Needed: 1,200 carriers a year that hold two folding blades on a drone's motor. Origin: motor axis, on the flat top of the rotor bell.

The bell offers four M4 threads at (±11, ±11) and a shaft head, 16 mm in diameter and 3 mm high, on the axis. The blades pivot at x = ±36 on vertical bolts with a 7.98 mm shoulder and an 8 mm long M6 thread below it. The blades are 9 mm thick at the pivot and lie on PTFE washers, 24 mm across and 0.5 mm thick. A strap above the blades holds the same bolts and shares the load; any strap must fit any carrier.

At 4,300 rpm each blade pulls outward with an estimated 3.8 kN. The pair lifts 255 N and takes 10 N m. The carrier works outdoors in spray.

The two blades pull against each other, so the yoke is a straight bar through the axis. It is 12 mm thick: 4 mm to seat the bolt's shoulder and 8 mm for its thread.

The ends have a 13 mm radius, which supports the whole 24 mm washer. If one yoke took the full 3.8 kN without the strap, the blade would pull 11 mm above the yoke's middle. Taken as 18 × 12 mm, the section at the pivot would see 18 MPa from the pull and 97 MPa from bending, so 6061-T6 is enough. The middle widens to 42 mm round the four screws, with 10 mm fillets into the bar. A 16.1 mm hole centres it on the shaft head.

It is milled and anodised. Both pivot seats are bored 8 H7 in one set-up, to a position of 0.02 mm, so that straps interchange and both pieces really share the pull.

CAD program (build123d, mm):

```python
"""Propeller yoke."""

import math
from functools import cache
from build123d import *

CLEAR = {3: 3.4, 4: 4.5, 5: 5.5}
UP = (0, 0, 1)
DOWN = (0, 0, -1)
BOTH = (1, -1)
SHAFT_HEAD_D = 16
YOKE_T, YOKE_HUB_D, PIVOT_X, PIVOT_R, PIVOT_D = 12, 42, 36, 13, 8
YOKE_SCREWS = [(x, y) for x in (-11, 11) for y in (-11, 11)]
PIVOT_SEAT = 4


def rod(d, start, along, length):
    return Solid.make_cylinder(d / 2, length, Plane(origin=start, z_dir=along))


def holes(d, mouths, along, depth):
    add([rod(d, mouth, along, depth) for mouth in mouths], mode=Mode.SUBTRACT)


@cache
def make_propeller_yoke():
    with BuildPart() as yoke:
        with BuildSketch() as outline:
            SlotCenterToCenter(2 * PIVOT_X, 2 * PIVOT_R)
            Circle(YOKE_HUB_D / 2)
            fillet([v for v in outline.vertices() if abs(math.hypot(v.X, v.Y) - YOKE_HUB_D / 2) < 0.01 and abs(abs(v.Y) - PIVOT_R) < 0.01], 10)
        extrude(amount=YOKE_T)
        holes(SHAFT_HEAD_D + 0.1, [(0, 0, 0)], UP, YOKE_T)
        holes(CLEAR[4], [(x, y, 0) for x, y in YOKE_SCREWS], UP, YOKE_T)
        holes(6, [(s * PIVOT_X, 0, 0) for s in BOTH], UP, YOKE_T)
        holes(PIVOT_D, [(s * PIVOT_X, 0, YOKE_T) for s in BOTH], DOWN, PIVOT_SEAT)
    return yoke.part


result = make_propeller_yoke()
```
